Job: carry a drop-out fuse unit at its lower end, let it swing open, and let a worker lift it out upward with a pole.

Datum: the swing axis, z up the insulator, whose top leans 25° outward from plumb, x outward, y along the axis.

- Unit: pins of 12.7 mm diameter from y = 20 to 31 on each side. Inboard are 20 mm round hubs, which between y = 17 and 20 carry flats 13.2 mm apart. The flats stand along z at 123° of swing.
- The unit must stay in at other angles, and stop at 143° against a flat on its trunnion. There the flat faces inward and down the insulator, at 45° to z, 10 mm from the axis, and reaches 21 mm outward along its slope and to y = 17 on each side.
- An 8 mm thick lifting eye sweeps a radius of 46.5 mm in the middle.
- Support: a steel bar 24 mm wide, its underside at z = 33.8, its end at x = −48, with a 5/16 inch bolt at x = −61.
- Contact strips 26 mm wide bolt underneath, at z = 27. One widens to 40 mm and runs down between the cheeks, to press on the hubs from behind and below.
- Stopping blow: up to 80 N m.
- Outdoors, live, 20,000 a year.

Open pockets, a stop and catches in one piece call for a casting. Aluminium bronze resists weather, and sand casting gives the shape, with 2° of draft on the cheeks; only the bolt hole is drilled. The catches and lips undercut the space between the cheeks, so a core forms it.

Two 5 mm cheeks stand 42 mm apart inside. Each pocket has a round floor of 6.4 mm radius and flares 25° each way, so a rough pin can't wedge. A raised rim thickens the cheek by 5 mm round the pocket. The prongs flare inside to lead the unit in.

Catches above the hubs leave a gap of about 14.8 mm. The 20 mm hub can't pass it, but the 13.2 mm flats do at 123°. Two inward lips meet the trunnion at 143°. They act about 18 mm from the axis, so 80 N m puts some 4.4 kN on the pair. The same blow drives the hubs up and outward into the front catches, with 2.2 kN a side. A front prong 7 mm deep and 5 to 7 mm thick at its root would bend for good: 17 N m there makes some 340 MPa, where the bronze yields near 200. So the front prongs reach out to x = 20, which makes their roots 13 mm deep and, with the rim, about 10 mm thick. The blow then bends a root outward with 21 N m, or some 105 MPa. The catches sit inboard of the prongs, so the upward pull also bends them sideways, and the two add about 65 MPa. The sum of 170 MPa stays below yield, but still needs a drop test.

The head holds the steel bar in a 26 mm channel, which stops it turning on its single bolt. A middle slot clears the eye.

CAD program (build123d, mm):

```python
"""Hinge."""

from math import radians, sin, tan
from build123d import *

DRAFT = 2
CAST_EDGE = 0.8
BOLT_HOLE = 8.7
INSERT_Z = 164.5
INSERT_T = 12.7
BOLT_X = 57
INSERT_TOP = INSERT_Z + INSERT_T
PIVOT_X, PIVOT_Z = 118, -211
HANGS = 135
HUB_R = 10
TRUNNION_TOP = 23
CHEEK_IN, CHEEK_T, POCKET_BACK, POCKET_FRONT, HEAD_BOTTOM, HEAD_TOP = 21, 5, -6.6, 7, 27, 48
SADDLE_R, FLARE = 6.4, 25  # the pockets flare from a round floor, so that a cast pin can't jam in them
VEE_Z = -SADDLE_R / sin(radians(FLARE))
VEE_BACK, VEE_FRONT = ((x, VEE_Z + abs(x) / tan(radians(FLARE))) for x in (POCKET_BACK, POCKET_FRONT))
HINGE_SEAT, HINGE_BOLT_X = -INSERT_TOP - PIVOT_Z, BOLT_X - PIVOT_X
PRONG_X, RIM_T = 20, 5  # deep and thick enough that the falling unit's blow doesn't bend the front prongs
CHEEK = [(-51, 42, 2), (-51, 28, 2), (-39, 24, 6), (-15.5, -13, 10), (-1, -20.5, 3), (-1, -27, 2), (PRONG_X, -21, 2), (PRONG_X, 31, 2.5), (8, 31, 2.5),
         VEE_FRONT, (0, VEE_Z, SADDLE_R), VEE_BACK, (POCKET_BACK, 4), (-12.5, 32, 2), (-5, 34, 1.5), (-5, 50, 2), (-10, 50, 2), (-12, 42, 2)]
POCKET_RIM = [(-12.9, 31.5), (-17.5, 31), (-14.5, 9, 20), (-20.5, -3, 6), (-14, -12.3, 6), (0, -18.5, 8), (PRONG_X - 1.5, -13, 6), (PRONG_X - 1.5, 29), (8.7, 29), (7.4, -6.9, 7), (-7.4, -6.9, 7), (-7.4, 4)]
CHEEK_PANEL = [(-43, 38, 4), (-20, 3, 2), (-21, 38, 4)]
CAM_Y = 17
CATCH = [(7.2, 7.3), (9.5, 3.8), (12.8, 4.5, 1), (12.8, 11.5, 1), (8.5, 11.5)]
EYE_SWEEP = 48.5  # the hinge's head is relieved to this radius


def outline(corners):
    with BuildSketch() as sketch:
        Polygon(*[c[:2] for c in corners], align=None)
        for x, y, radius in (c for c in corners if len(c) > 2):
            fillet(sketch.vertices().sort_by_distance((x, y))[0], radius)
    return sketch.sketch.face()


def box_outline(x0, x1, z0, z1, *radius):
    return outline([(x0, z0, *radius), (x1, z0, *radius), (x1, z1, *radius), (x0, z1, *radius)])


def disc(x, y, d):
    return Face(Wire.make_circle(d / 2, Plane((x, y, 0))))


def raised(face, start, end, taper=0, edge=0):
    """A face in xy extruded from z = start to end, leaning in by taper, its last edge rounded."""
    body = Solid.extrude(face, (0, 0, abs(end - start)))
    if taper:
        body = body.draft(body.faces().sort_by(Axis.Z)[1:-1], Plane.XY, taper)
    if edge:
        body = body.fillet(edge, body.faces().sort_by(Axis.Z)[-1].edges())
    return Pos(0, 0, start) * (body if end > start else body.mirror(Plane.XY))


def side(face, start, end, taper=0, edge=0):
    """A side outline (x, z) extruded from y = start to end."""
    return Plane.XZ * raised(face, -start, -end, taper, edge)


def slab(face, half, taper=0, edge=0):
    """A side outline extruded both ways from the parting y = 0."""
    return [side(face, 0, y, taper, edge) for y in (half, -half)] if taper else [side(face, -half, half)]


def pierce(plane, face, reach=6):
    add(plane * raised(face, -reach, reach), mode=Mode.SUBTRACT)


def hinge_casting():
    outer = CHEEK_IN + CHEEK_T
    catch = outline(CATCH).cut(disc(0, 0, 2 * HUB_R + 1.6)).face()  # keeps the hub in its pocket until its flats come round
    with BuildPart() as part:
        add(raised(outline([(-12, -CHEEK_IN - 1), (-12, CHEEK_IN + 1), (-41.5, CHEEK_IN + 1, 19), (-41.5, -CHEEK_IN - 1, 19)]), HEAD_BOTTOM, 42))
        add(raised(outline([(-12, -CHEEK_IN), (-12, CHEEK_IN), (-53, CHEEK_IN, 3), (-53, -CHEEK_IN, 3)]), 42, HEAD_TOP, 10))
        add(slab(outline([(HINGE_BOLT_X - 11, HEAD_BOTTOM), (-30, HEAD_BOTTOM), (-30, 45), (-58, 45), (HINGE_BOLT_X - 11, HINGE_SEAT + 1)]), 18))  # a channel round the steel bar
        add(raised(box_outline(-37, 30, -15, 15, 14), HEAD_BOTTOM, HEAD_TOP), mode=Mode.SUBTRACT)
        add(raised(box_outline(-90, -46, -13, 13, 8), HINGE_SEAT, HEAD_TOP), mode=Mode.SUBTRACT)
        add(slab(disc(0, 0, 2 * EYE_SWEEP), 6), mode=Mode.SUBTRACT)
        stop = [(Rot(0, HANGS, 0) * Pos(HUB_R, 0, z)).position for z in (14, TRUNNION_TOP)]
        lip = outline([*[(p.X, p.Z) for p in stop], (-0.5, -26), (-0.5, -17)])  # takes the blow of the falling unit
        for way in (1, -1):
            add(side(outline(CHEEK), way * CHEEK_IN, way * outer, DRAFT, CAST_EDGE))
            add(side(outline(CHEEK_PANEL), way * outer, way * (outer + 2), 30))
            add(side(outline(POCKET_RIM), way * (outer - CAST_EDGE), way * (outer + RIM_T), 10))
            add(side(lip, way * CHEEK_IN, way * 14, DRAFT))
            add([side(face, way * CHEEK_IN, way * (CAM_Y + 1)) for face in (catch, catch.mirror(Plane.YZ))])
            flare = outline([(way * CHEEK_IN, 21), (way * (CHEEK_IN + 2.2), 32), (way * CHEEK_IN, 32)][::way])  # leads the trunnion in between the prongs
            add(Plane.YZ * raised(flare, 0, PRONG_X + 1), mode=Mode.SUBTRACT)
    return part.part


with BuildPart() as part:
    add(hinge_casting())
    pierce(Plane.XY.offset(HEAD_BOTTOM), disc(HINGE_BOLT_X, 0, BOLT_HOLE), 8)

result = part.part
```
